Design the follower jaw of an apple gripper. A powered jaw drives it by gear teeth, so that both close together.

Datum: this jaw's pivot; x toward the fruit, y away from the other jaw, whose pivot is at y -48.
- Pivot: a bush of 14 mm outside diameter and 10 mm length, with a 1 mm flange, on a sleeve 11.1 mm long.
- Mating gear: module 3, 16 teeth, 20°, each tooth thinned by 0.35 mm. Shut, it has a gap on the line between the pivots.
- Soft pad, 30 mm wide: its back runs from (112, 2) to (148, 2) and (166, -24). Four barbed pegs, 3.5 mm thick, sit at x 117 and 141, 10 mm to either side of the middle; their barbs grip behind 1.6 mm.
- Film force sensor under the pad at x 126: 12 mm wide, 0.4 mm thick.

Peak grip is 40 N at x 126. Wet fruit, outdoor use, 60 a year.

The pad's seat stands square to the teeth and the finger, which would mean several metal pieces. Printed in PA12 they are one, light at the end of the arm and free of rust.

The peak grip makes 40 × 0.126 = 5 N m, or 210 N on a tooth at the 24 mm pitch radius. I thin each tooth by 0.35 mm, because printed flanks are rough. The mating teeth are thinned alike, so the pair has 0.7 mm of backlash, or 3.7 mm at x 126. That leaves a tooth 4.3 mm thick at its root. With the load at its tip, 190 N acts 6.3 mm above the root, and with a 9.53 mm face a plain root would see 190 × 6.3 / (9.53 × 4.3² / 6) = 41 MPa, over four fifths of the 48 MPa or so that printed nylon bears. Sharp corners would use up that margin, so the roots that mesh are rounded to 1 mm, which the mating tips clear. The tooth is then 4.7 mm thick at its weakest section, 5.7 mm below the load, and sees 190 × 5.7 / (9.53 × 4.7² / 6) = 31 MPa. Even a rounded root raises that about 1.3 times, to 40 MPa, which the nylon bears. The powered jaw's teeth carry the same load, so I ask its designer for the same rounding. One tooth points at the other pivot, into the mating gap.

The body's 9.53 mm also suits the bush and the sleeve. Its seat is reamed to 14 mm after printing, since a printed bore isn't accurate enough for a press fit.

The finger bows outward to leave room for the fruit. At its end a 4 mm backing, 30 mm wide, follows the pad. It has a 0.4 mm recess for the sensor film and four stepped holes in which the barbs catch.

CAD program (CadQuery, mm):

```python
"""Geared jaw."""

from math import acos, atan2, cos, degrees, hypot, pi, radians, sin, tan
import cadquery as cq

PLATE = 9.53
LEAD_IN = 0.5
BUSH_SEAT = 14
JAW_MODULE = 3
JAW_TEETH = 16
JAW_LENGTH = 188
JAW_Y = JAW_MODULE * JAW_TEETH / 2
JAW_TIP = 0.2 - JAW_Y
PAD_X = 126
PAD_BACK = 2
PAD_WIDTH = 30
PAD_BACKING = 4
PAD_SEAT = [(112, PAD_BACK), (148, PAD_BACK), (166, JAW_TIP)]
PAD_PEGS, PEG_D, PEG_NECK, FILM = [(x, PLATE / 2 + z) for x in (117, 141) for z in (-10, 10)], 3.5, 1.6, (12, 0.4)


def polar(radius, angle):
    return radius * cos(radians(angle)), radius * sin(radians(angle))


def outline(*corners):
    """A polygon; a corner with a third number is rounded to that radius. The first corner is sharp."""
    points = [cq.Vector(*corner[:2]) for corner in corners]
    sketch = cq.Workplane("XY").moveTo(*corners[0][:2])
    for k in range(1, len(points)):
        point = points[k]
        back, on = (points[k - 1] - point).normalized(), (points[(k + 1) % len(points)] - point).normalized()
        setback = sum(corners[k][2:]) / tan(back.getAngle(on) / 2)
        start, end = point + back * setback, point + on * setback
        sketch = sketch.lineTo(start.x, start.y)
        if setback:
            sketch = sketch.tangentArcPoint((end.x, end.y), relative=False)
    return sketch.close()


def bent(path, thickness, radius):
    """The edge of a bent strip: one face follows the path, the other lies to its left."""
    ways = [atan2(b[1] - a[1], b[0] - a[0]) for a, b in zip(path, path[1:])]
    right, left = [], []
    for (x, y), before, after in zip(path, ways[:1] + ways, ways + ways[-1:]):
        turn = (after - before + pi) % (2 * pi) - pi
        dx, dy = polar(thickness / cos(turn / 2), degrees(before + turn / 2) + 90)
        right.append((x, y, bool(turn) * (radius + thickness * (turn > 0))))
        left.append((x + dx, y + dy, bool(turn) * (radius + thickness * (turn < 0))))
    return outline(*right, *left[::-1])


def gear(module, teeth, backlash):
    """Involute teeth of 20 degrees, the first on +x."""
    pitch = module * teeth / 2
    base, tip, root = pitch * cos(radians(20)), pitch + module, pitch - module * 1.25

    def involute(r):
        return tan(acos(min(base / r, 1))) - acos(min(base / r, 1))

    def half(r):
        return degrees((module * pi / 2 - backlash) / (2 * pitch) + involute(pitch) - involute(r))

    radii = [root, max(base, root + module / 2), (max(base, root) + tip) / 2 + module / 8, tip]
    sketch = cq.Workplane("XY").moveTo(*polar(root, -half(root)))
    for middle in (360 * k / teeth for k in range(teeth)):
        sketch = (
            sketch
            .spline([polar(r, middle - half(r)) for r in radii[1:]], includeCurrent=True)
            .threePointArc(polar(tip, middle), polar(tip, middle + half(tip)))
            .spline([polar(r, middle + half(r)) for r in radii[-2::-1]], includeCurrent=True)
            .threePointArc(polar(root, middle + 180 / teeth), polar(root, middle + 360 / teeth - half(root)))
        )
    return sketch.close()


(start, _), corner, hook = PAD_SEAT
finger = [(4, -16), (34, -13, 20), (86, -12, 20), (start - 4, PAD_BACK, 2), (*corner, 2), hook, (JAW_LENGTH, JAW_TIP, 2), (JAW_LENGTH, JAW_TIP + 9, 4), (146, 22, 30), (72, 26, 60), (24, 17, 20), (4, 17)]
piece = gear(JAW_MODULE, JAW_TEETH, backlash=0.35).extrude(PLATE).union(outline(*finger).extrude(PLATE))

# the roots of the teeth that mesh, on the other jaw's side, are rounded
root = JAW_Y - 1.25 * JAW_MODULE
piece = (
    piece.edges("|Z")
    .filter(lambda e: e.Center().y < 0 and abs(hypot(e.Center().x, e.Center().y) - root) < 0.01)
    .fillet(1)
)

# the bush's hole, with a lead-in from each face
piece = piece.cut(cq.Workplane("XY").circle(BUSH_SEAT / 2).extrude(PLATE))
piece = piece.edges("%CIRCLE").filter(lambda e: abs(e.radius() - BUSH_SEAT / 2) < 0.01).chamfer(LEAD_IN)

# the pad's backing, with the force sensor's recess
backing = bent(PAD_SEAT, PAD_BACKING, 2).extrude(PAD_WIDTH).translate((0, 0, (PLATE - PAD_WIDTH) / 2))
recess = cq.Workplane("XY").box(FILM[0] + 0.4, 1 + FILM[1], 99).translate((PAD_X, PAD_BACK + (FILM[1] - 1) / 2, 0))
pegs = cq.Workplane("XZ").pushPoints(PAD_PEGS).circle((PEG_D + 0.2) / 2).extrude(-PAD_BACK - PAD_BACKING)
heads = (
    cq.Workplane("XZ", origin=(0, PAD_BACK + PEG_NECK, 0))
    .pushPoints(PAD_PEGS)
    .circle((PEG_D + 2) / 2)
    .extrude(PEG_NECK - PAD_BACKING)
)
result = piece.union(backing).cut(recess).cut(pegs).cut(heads)
```
